- A 15-inch class propeller for a load-carrying quadcopter, turning anticlockwise seen from above.
- Thrust 65 N at peak and 32 N in hover. Torque 1.5 N m, speed up to 10,400 rpm.
- Sits on a 15 mm motor seat with twelve radial vee grooves, 90 degrees and 0.6 mm deep, outside a 7 mm bore.
- Centres on a 5.98 mm shank, 12 mm long above the seat. M6 thread follows and ends 23.5 mm above the seat. The nut is 7.5 mm high.
- The next rotor's axis is 467 mm away, and the craft's body comes within 215 mm of this axis.
- Outdoors, dry, up to 40 °C. Users replace it themselves.
- Number a year: 2,400.

At 2,400 a year a mould pays, and it repeats a twisted blade that would be slow to machine. I use PA6 with 30% glass, for stiffness with some toughness.

Three blades reach 389 mm over the tips, which leaves about 20 mm to the body. Seen from above, the blades are widest, 33 mm, between 71 and 87 mm radius. The section thins from over 4 mm at the root to under 2 mm near the tip. From 87 mm outward the angles follow a 7-inch pitch. Trailing edges keep a 0.6 mm land, so the mould can fill them.

The hub is 15 mm high, which leaves room for the nut and 1 mm of thread. Six arc pockets from below thin its walls against sink marks and leave a web to each blade. They lie outside the seat, so the hub still bears fully on it.

Twelve ribs, 0.45 mm high, enter the grooves and take the torque at about 14 MPa each. The bore is reamed to 6 H7 after moulding, for true running. Root strength needs a spin test.

The part in build123d (millimetres):

```python
"""Propeller CCW."""

import math
from build123d import *

LEAD_IN = 0.3  # at the mouth of the bore
CAP_BORE = 7
SEAT_D = 15
SEAT_TEETH, TOOTH_DEPTH = 12, 0.6  # face serration of 90 degrees, which drives the propeller
BLADES, HUB_D, HUB_H, HUB_PARTING = 3, 23.5, 15, 8
PROP_BORE = 6  # reamed H7, on the shaft's ground shank
HUB_CORE_R, HUB_CORE_W, HUB_CORE_ARC, HUB_CORE_DEPTH = 8.8, 2.2, 26, 12  # pockets outside the bell's seat
PROP_DRAFT, TRAILING_LAND, CHORD_PIVOT = 1, 0.6, 0.45
BLADE = [(7, 7.5, -7.5, 23, 4.8), (23, 10.5, -9.4, 26.5, 4.8), (39, 14.3, -12.3, 25.2, 4.7), (55, 16.8, -14.4, 22.8, 4.5), (71, 18, -15.2, 20.4, 4.3),
         (87, 18.3, -14.9, 18, 4), (103, 17.7, -13.6, 15.4, 3.7), (119, 16.5, -12.2, 13.4, 3.3), (135, 14.7, -10.6, 11.8, 2.9),
         (151, 12.7, -9.2, 10.6, 2.5), (167, 10.4, -7.9, 9.6, 2.1), (183, 8, -6.8, 8.8, 1.7), (199, 5.6, -5.9, 8.1, 1.3)]
PROP_R, TIP_ROUND = 389 / 2, 7
AEROFOIL = [(0.02, 0.24, 0.15), (0.08, 0.48, 0.22), (0.18, 0.68, 0.22), (0.33, 0.79, 0.19), (0.5, 0.75, 0.17), (0.7, 0.54, 0.13), (0.87, 0.27, 0.07)]


def rounded(corners, radius=0):
    """A closed outline through corners (x, y) or (x, y, radius)."""
    area = sum(a[0] * b[1] - a[1] * b[0] for a, b in zip(corners, corners[1:] + corners[:1]))
    corners = corners if area > 0 else corners[::-1]
    with BuildSketch() as sketch:
        with BuildLine():
            FilletPolyline(*[c[:2] for c in corners], radius=[(*c, radius)[2] for c in corners], close=True)
        make_face()
    return sketch.sketch


def flipped(corners, sx=1, sy=1):
    return [(sx * c[0], sy * c[1], *c[2:]) for c in corners]


def turned(points):
    """The half section (radius, z) of a round piece, ready to revolve."""
    with BuildSketch(Plane.XZ) as section:
        Polygon(*points, align=None)
    return section.sketch


def from_below(points):
    return [Location((*p, 0), (180, 0, 0)) for p in points]


def serration(inner, outer, height):
    """Radial ribs that hang from z = 0 under the hub; they have the flanks of the motor seat's vee grooves, but end short of their bottoms."""
    flat = TOOTH_DEPTH - height
    with BuildPart() as tooth:
        with BuildSketch(Plane.YZ.offset(inner)):
            Polygon(*dict.fromkeys([(-TOOTH_DEPTH, 0), (-flat, -height), (flat, -height), (TOOTH_DEPTH, 0)]), align=None)
        extrude(amount=outer - inner)
    with BuildPart() as teeth:
        with PolarLocations(0, SEAT_TEETH):
            add(tooth.part)
    return teeth.part


def chord_point(row, u):
    """(y, z) on the chord of a blade section, u = 0 at the leading edge and 1 at the trailing edge."""
    _, lead, trail, angle, _ = row
    return lead + u * (trail - lead), HUB_PARTING + (CHORD_PIVOT - u) * (lead - trail) * math.tan(math.radians(angle))


def blade_section(row, spin):
    r, thick = row[0], row[4]

    def point(u, rise):
        y, z = chord_point(row, u)
        return Vector(r, spin * y, z + rise)

    land = TRAILING_LAND / 2
    upper = [point(u, up * (thick - TRAILING_LAND) + land * min(1, 3 * math.sqrt(u))) for u, up, _ in AEROFOIL]
    lower = [point(u, -down * (thick - TRAILING_LAND) - land * min(1, 3 * math.sqrt(u))) for u, _, down in AEROFOIL]
    points = [point(1, land), *upper[::-1], point(0, 0), *lower, point(1, -land)]
    steps = [math.sqrt(u) for u, _, _ in AEROFOIL] + [1]
    skin = Edge.make_spline(points, parameters=[-s for s in steps[::-1]] + [0] + steps)
    return Face(Wire([skin, Edge.make_line(points[-1], points[0])]))


spin = 1

hub, slope = HUB_D / 2, math.tan(math.radians(PROP_DRAFT))
with BuildPart() as blade:
    loft([blade_section(row, spin) for row in BLADE])
    # The tip is rounded back toward the leading edge
    tip = [(PROP_R - 3, -10), (PROP_R, -5, 2), (PROP_R - 0.6, 5.3, TIP_ROUND), (PROP_R - 15, 11.5), (PROP_R + 10, 11.5), (PROP_R + 10, -10)]
    extrude(rounded(flipped(tip, sy=spin)), amount=HUB_H, dir=(0, 0, 1), mode=Mode.SUBTRACT)
with BuildPart() as prop:
    revolve(turned([(0, 0), (hub - HUB_PARTING * slope, 0), (hub, HUB_PARTING), (hub - (HUB_H - HUB_PARTING) * slope, HUB_H), (0, HUB_H)]), Axis.Z)
    chamfer(prop.edges().filter_by(GeomType.CIRCLE).sort_by(Axis.Z)[-1], 0.5)
    with PolarLocations(0, BLADES):
        add(blade.part)
    with Locations(from_below([(0, 0)])):
        CounterSinkHole(PROP_BORE / 2, PROP_BORE / 2 + LEAD_IN, counter_sink_angle=90)
    # A web runs from the boss to each blade, and one between the blades
    with BuildSketch():
        for k in range(2 * BLADES):
            middle = (k + 0.5) * 180 / BLADES
            SlotArc(Edge.make_circle(HUB_CORE_R, start_angle=middle - HUB_CORE_ARC / 2, end_angle=middle + HUB_CORE_ARC / 2), HUB_CORE_W)
    extrude(amount=HUB_CORE_DEPTH, dir=(0, 0, 1), taper=PROP_DRAFT, mode=Mode.SUBTRACT)
    add(serration(CAP_BORE / 2 + 0.3, SEAT_D / 2 - 0.1, TOOTH_DEPTH - 0.15))

result = prop.part
```
